This is the body-side half of a toy robot's left arm. Origin: the torso's middle on the shoulder axis; x runs outward along the axis, "along" from shoulder to hand.

The torso bears the arm in a wall at x 21.7 to 24.5, bore 10.3 mm, and in a 15.8 mm socket whose mouth is near x 30.6. Above and below the bore the wall has 70-degree notches, radius 7.8; the arm must stop 15 degrees each way from a rest position 28 degrees below level.

Inboard, from x 18.2 to 21.45, an acetal lever with a 5.4 mm bore drives the arm through a 5 × 1.5 mm O-ring, so that it can slip. A washer and 2.6 × 16 screw hold it.

The outer half meets ours on a curve: x 34.8 at the shoulder, 44.7 at 16 along, 47.4 from 30. Its bosses end at x 26.7 on the axis, 43.8 at 20.5 along and 45.9 at 39. The hand is a drum, 25 × 17 mm, centred 39 along.

A child may pull the hand sideways with 90 N. 100,000 yearly.

The hand pull makes 90 N × 39 mm = 3.5 N m at the shoulder, so the arm bears in two places. A 10 mm stub runs in the wall and a 15.4 mm collar in the socket's mouth. The collar is hollow, 10.9 mm inside, and sees 3510 / 265 = 13 MPa, which ABS bears. The wall and seam that hold it still need a pull test.

Two 40-degree lugs beside the stub move in the 70-degree notches, which gives the 15 degrees each way. They are turned on the arm by its 28 degree droop.

The stub steps down to a 5.2 mm spigot for the O-ring and lever. The long screw passes right through it into the outer half's boss at x 26.7, so it holds the lever and closes the arm at once.

Two more screws sit in wells on this half, hidden against the body. From 4 mm along, a 0.9 mm lip enters the outer half and keeps the seam flush. The shell's walls are 1.9 to 2.4 mm, the wells' 1.4 and the spigot's 1.1. Round its screw hole the stub is 3.6 mm thick, and 6.2 mm at the lugs, so it cools last and may sink there: measure stub and lugs on the first mouldings.

CAD program (build123d, mm):

```python
"""Left arm inner."""

import math
from functools import cache
from build123d import *

THIN = 1.5
DRAFT, LEAST_DRAFT = 0.7, 0.56  # degrees
PILOT_D = 2.08
CLEAR_D = 2.9
BOSS_D = 5.2
WELL_D = 5.5
WELL_WALL = 1.4
REGISTER = 1.2  # how far a boss enters its screw's well
LIP_PLAY = 0.1
SOCKET_D = 15.8
BEARING_WALL = (21.7, 24.5)  # x
STUB_D = 10
ARM_LUG = 40
ARM_LENGTH = 39  # from the shoulder to the hand's middle
ARM_DROOP = 28  # degrees below level
HAND_X = 47.4
HAND_D = 25
HAND_WIDTH = 17
HAND_RING_D = 16.5
DIMPLE_D = 5
ELBOW = 13  # along the arm
HATCH, HATCH_Z = (2.8, 6.4), -1.6  # below the elbow: length and height; its middle
ARM_WALL, ARM_LIP, ARM_LIP_FROM = 1.9, 0.9, 4
ARM_SCREWS = [(20.5, 42.3, 51), (ARM_LENGTH, HAND_X - 3, HAND_X + 5.6)]  # along the arm, seat, end of the pilot
COLLAR_FLOOR = BEARING_WALL[1] + 2.2
STUB_END = 18.1
STUB_STEP = BEARING_WALL[0] - 0.2
SPIGOT_D = 5.2
SLOPE, LEAST_SLOPE = math.tan(math.radians(DRAFT)), math.tan(math.radians(LEAST_DRAFT))
SIDE = Plane((0, 0, 0), x_dir=(0, 1, 0), z_dir=(1, 0, 0))  # y and z, seen from the left


def cut(*tools):
    add([*tools], mode=Mode.SUBTRACT)


def keep(tool):
    add(tool, mode=Mode.INTERSECT)


def peg(root, tip, d, draft=DRAFT):
    """A round boss, pin or hole that is d across at its tip and grows toward its root."""
    way = Vector(tip) - Vector(root)
    place = Plane(root, z_dir=way)
    if not draft:
        return Solid.make_cylinder(d / 2, way.length, place)
    return Solid.make_cone(d / 2 + way.length * math.tan(math.radians(draft)), d / 2, way.length, place)


def block(xs, ys, zs, tip=None, draft=DRAFT):
    """A box. With tip ("+Z", "-Y" ...) it is a drafted rib or pocket whose sizes hold at that end."""
    spans = [sorted(span) for span in (xs, ys, zs)]
    if tip is None:
        return Solid.make_box(*(b - a for a, b in spans), Plane([a for a, _ in spans]))
    k = "XYZ".index(tip[1])
    ends = spans[k][:: 1 if tip[0] == "+" else -1]
    (u0, u1), (v0, v1) = spans[k - 2], spans[k - 1]
    rims = []
    for w, g in zip(ends, (abs(ends[1] - ends[0]) * math.tan(math.radians(draft)), 0)):
        corners = [(w, u0 - g, v0 - g), (w, u1 + g, v0 - g), (w, u1 + g, v1 + g), (w, u0 - g, v1 + g)]
        rims.append(Wire.make_polygon([c[-k:] + c[:-k] for c in corners]))
    return Solid.make_loft(rims, ruled=True)


def about(middle, half):
    return middle - half, middle + half


ALL = about(0, 200)


def outline(runs, plane, height, grow=0.0):
    """A closed outline of straight or smooth runs, so high above the plane and grown so much all round."""
    corners = [Vector(p) for run in runs for p in run[:-1]]
    around = list(zip([corners[-1], *corners], corners, [*corners[1:], corners[0]]))
    hand = math.copysign(1, sum(b.cross(c).Z for _, b, c in around))
    points = []
    for a, b, c in around:
        before, after = ((q - p).normalized().cross(Vector(0, 0, hand)) for p, q in ((a, b), (b, c)))
        points.append(plane.from_local_coords(b + (before + after) * (grow / (1 + before.dot(after))) + Vector(0, 0, height)))
    points, edges = points + points[:1], []
    for run in runs:
        own, points = points[: len(run)], points[len(run) - 1 :]
        steps = [math.dist(p, q) for p, q in zip(run, run[1:])]
        knots = [sum(steps[:k]) for k in range(len(run))]
        if len(runs) == 1:
            edges.append(Edge.make_spline(own[:-1], periodic=True, parameters=knots))
        else:
            edges.append(Edge.make_line(*own) if len(own) == 2 else Edge.make_spline(own, parameters=knots))
    return Wire(edges)


def prism(runs, plane, root, tip, grow=0.0, draft=DRAFT):
    """An outline drawn from root to tip along the plane's normal; its sizes hold at the tip."""
    if not draft:
        return Solid.extrude(Face(outline(runs, plane, root, grow)), plane.z_dir * (tip - root))
    more = abs(tip - root) * math.tan(math.radians(draft))
    return Solid.make_loft([outline(runs, plane, root, grow + more), outline(runs, plane, tip, grow)], ruled=True)


def turned(profile, place=Plane.XY):
    """A body of revolution about the plane's normal, from its (radius, height) corners; a third size rounds its corner."""
    corners = [place.from_local_coords((r, 0, z)) for r, z, *_ in profile]
    face = Face(Wire.make_polygon(corners))
    for corner, (_, _, *radius) in zip(corners, profile):
        if radius:
            face = face.fillet_2d(*radius, face.vertices().sort_by_distance(corner)[:1])
    return Solid.revolve(face, 360, Axis(place.origin, place.z_dir))


def well(seat, way, depth, grow=0.0):
    """The body round a sunk screw: from its mouth, so far behind the head's seat, to a register for the boss that it meets."""
    seat, way = Vector(seat), Vector(way)
    return peg(seat - way * depth, seat + way * (THIN + REGISTER), WELL_D + 2 * (WELL_WALL + grow))


def well_bore(seat, way, depth):
    seat, way = Vector(seat), Vector(way)
    mouth, floor, top = WELL_D / 2 + depth * SLOPE, THIN, THIN + REGISTER + 0.5
    profile = [(0, -depth), (mouth, -depth), (WELL_D / 2, 0), (CLEAR_D / 2, 0),
               (CLEAR_D / 2, floor), (BOSS_D / 2 + 0.1, floor), (BOSS_D / 2 + 0.25, top), (0, top)]
    return turned(profile, Plane(seat, z_dir=way))


def boss(face, way, height):
    """A screw boss that ends at the face; the screw runs along the way."""
    return peg(Vector(face) + Vector(way) * height, face, BOSS_D)


def pilot(face, way, depth):
    """Its cored hole, with a lead-in."""
    r = PILOT_D / 2
    return turned([(0, -0.2), (r + 0.55, -0.2), (r, 0.35), (r - depth * LEAST_SLOPE, depth), (0, depth)], Plane(face, z_dir=way))


UP = (0, 0, 1)
DOWN = (0, 0, -1)
AHEAD = (0, -1, 0)
LEFT = (1, 0, 0)
ARM_ROWS = [(-7.6, 32, 0, 1.4, 2), (-6.2, 32.3, 0, 3.6, 4.9), (-3.5, 33.1, 0, 5.8, 7.1), (0, 34.8, 0, 7.5, 7.9), (8, 40.4, -0.3, 8.1, 8),
            (16, 44.7, -0.6, 7.3, 8), (24, 46.9, -0.8, 6.5, 8), (30, HAND_X, -0.7, 6.1, 7.9), (37, HAND_X, -0.5, 5, 6.5)]


def lugs(radius, xs, angle):
    """Two sectors about the x axis, one above it and one below."""
    section_ = Face(Wire.make_polygon([(x, 0, r) for x, r in ((xs[0], 2), (xs[1], 2), (xs[1], radius), (xs[0], radius))]))
    return [Rot(middle - angle / 2, 0, 0) * Solid.revolve(section_, angle, Axis.X) for middle in (0, 180)]


HAND = Plane((HAND_X, -ARM_LENGTH, 0), x_dir=UP, z_dir=LEFT)


def arm_section(row, wall=0.0):
    along, x, z, half_width, half_height = row
    return Wire.make_ellipse(half_width - wall * 1.25, half_height - wall, Plane((x, -along, z), x_dir=LEFT, z_dir=AHEAD))


def inside_seam(grow=0.0):
    """All that lies on the body's side of the arm's seam."""
    seam = [(ARM_ROWS[0][1] - 0.5, 30), *((x, -along) for along, x, *_ in ARM_ROWS[1:8])]
    return prism([seam, [seam[-1], (HAND_X, -80)], [(HAND_X, -80), (0, -80)], [(0, -80), (0, 30)], [(0, 30), seam[0]]],
                 Plane.XY, -40, 40, grow, draft=0)


def drum():
    r, w, ring = HAND_D / 2, HAND_WIDTH / 2, HAND_RING_D / 2
    rim = [(ring, w - 0.25), (ring + 1.3, w), (r - 1.6, w - 1), (r - 0.5, w - 4)]
    with BuildPart(mode=Mode.PRIVATE) as hand:
        with BuildSketch(Plane(HAND.origin, x_dir=DOWN, z_dir=AHEAD)):
            with BuildLine():
                Spline(*rim, (r, 0), *((x, -z) for x, z in rim[::-1]))
                for s in (1, -1):
                    ThreePointArc((ring, s * (w - 0.25)), (ring - 1.1, s * (w - 0.85)), (ring - 2.2, s * (w - 0.75)))
                    TangentArc((0, s * (w - 0.1)), (ring - 2.2, s * (w - 0.75)), tangent=(1, 0))
                Line((0, w - 0.1), (0, 0.1 - w))
            make_face()
        revolve(axis=Axis(HAND.origin, LEFT))
    return hand.part


def arm_plug(wall):
    """The outline of arm and hand at their seam, so far inside the skin, from the shoulder's axis on."""
    upper, lower = ([(-along, z + s * (half_height - wall)) for along, _, z, _, half_height in ARM_ROWS[3:]] for s in (1, -1))
    strip = prism([upper, [upper[-1], lower[-1]], lower[::-1], [lower[0], upper[0]]], SIDE, 30, 55, draft=0)
    return strip + peg((30, -ARM_LENGTH, 0), (55, -ARM_LENGTH, 0), HAND_D - 2 * wall, 0)


@cache
def arm_half(inner):
    skin = Solid.make_loft([arm_section(row) for row in ARM_ROWS])
    r, w = HAND_D / 2 - ARM_WALL, HAND_WIDTH / 2 - 2.4
    screws = [((seat, -along, 0), end) for along, seat, end in ARM_SCREWS]
    with BuildPart() as room:
        add(Solid.make_loft([arm_section(row, ARM_WALL) for row in [(-5.6, 32.4, 0, 3.6, 4.6), *ARM_ROWS[2:]]]))
        add(turned([(0, -w), (r - 1.6, -w), (r - 0.5, 2 - w), (r, 0), (r - 0.5, w - 2), (r - 1.6, w), (0, w)], HAND))
        if inner:
            add(peg((45, 0, 0), (COLLAR_FLOOR, 0, 0), SOCKET_D - 5, 1))
            cut(*(well(seat, LEFT, 12) for seat, _ in screws))
        else:
            cut(*(boss(Vector(seat) + (THIN, 0, 0), LEFT, 14) for seat, _ in screws), boss((COLLAR_FLOOR, 0, 0), LEFT, 20))
    with BuildPart() as half:
        add([skin, drum()])
        if inner:
            collar_r, stub_r, spigot_r, face = SOCKET_D / 2 - 0.22, STUB_D / 2, SPIGOT_D / 2, BEARING_WALL[1] + 0.25
            add(turned([(0, STUB_END), (spigot_r - 0.3, STUB_END), (spigot_r - 0.02, STUB_END + 0.4), (spigot_r + 0.02, STUB_STEP),
                        (stub_r - 0.02, STUB_STEP), (stub_r + 0.02, face), (collar_r - 0.3, face),
                        (collar_r, face + 0.3), (collar_r + 0.1, 34), (0, 34)], SIDE))  # stub and collar both bear
            add([Rot(-ARM_DROOP, 0, 0) * lug for lug in lugs(collar_r - 0.1, (BEARING_WALL[0] + 0.1, face + 0.5), ARM_LUG)])
            keep(inside_seam())
        else:
            cut(inside_seam())
            cut(arm_plug(ARM_WALL / 2 - LIP_PLAY / 2) & inside_seam(ARM_LIP + 2 * LIP_PLAY) & block(ALL, (-99, LIP_PLAY - ARM_LIP_FROM), ALL))
            with BuildSketch(SIDE.offset(45), mode=Mode.PRIVATE) as hatch:
                with Locations((-ELBOW - HATCH[0] / 2, HATCH_Z)):
                    RectangleRounded(HATCH[0] + 0.5, HATCH[1] + 0.5, 1)
                    RectangleRounded(HATCH[0] - 0.5, HATCH[1] - 0.5, 0.5, mode=Mode.SUBTRACT)
            cut(extrude(hatch.sketch, 15, mode=Mode.PRIVATE) - Pos(-0.35, 0, 0) * skin)
        cut(block(ALL, about(-ELBOW, 0.3), ALL) - Solid.make_loft([arm_section(row, 0.25) for row in ARM_ROWS]))  # elbow line
        cut(room.part)
        if inner:
            rim = arm_plug(ARM_WALL / 2 + LIP_PLAY / 2) - arm_plug(ARM_WALL - 0.05)
            add((rim & inside_seam(ARM_LIP) & block(ALL, (-99, -ARM_LIP_FROM), ALL)) - inside_seam(-0.2))
            cut(*(well_bore(seat, LEFT, 12) for seat, _ in screws))
            cut(peg((STUB_END - 1, 0, 0), (COLLAR_FLOOR + 1, 0, 0), CLEAR_D - 0.15, LEAST_DRAFT))
        else:
            add([boss(Vector(seat) + (THIN, 0, 0), LEFT, 4.5) for seat, _ in screws] + [boss((COLLAR_FLOOR, 0, 0), LEFT, 10)])
            cut(pilot((COLLAR_FLOOR, 0, 0), LEFT, 11.5))
            cut(*(pilot(Vector(seat) + (THIN, 0, 0), LEFT, end - seat[0] - THIN) for seat, end in screws))
            cut(peg(HAND.origin + (12, 0, 0), HAND.origin + (w + 0.3, 0, 0), DIMPLE_D - 0.6, 8))
    return half.part


result = arm_half(True)
```
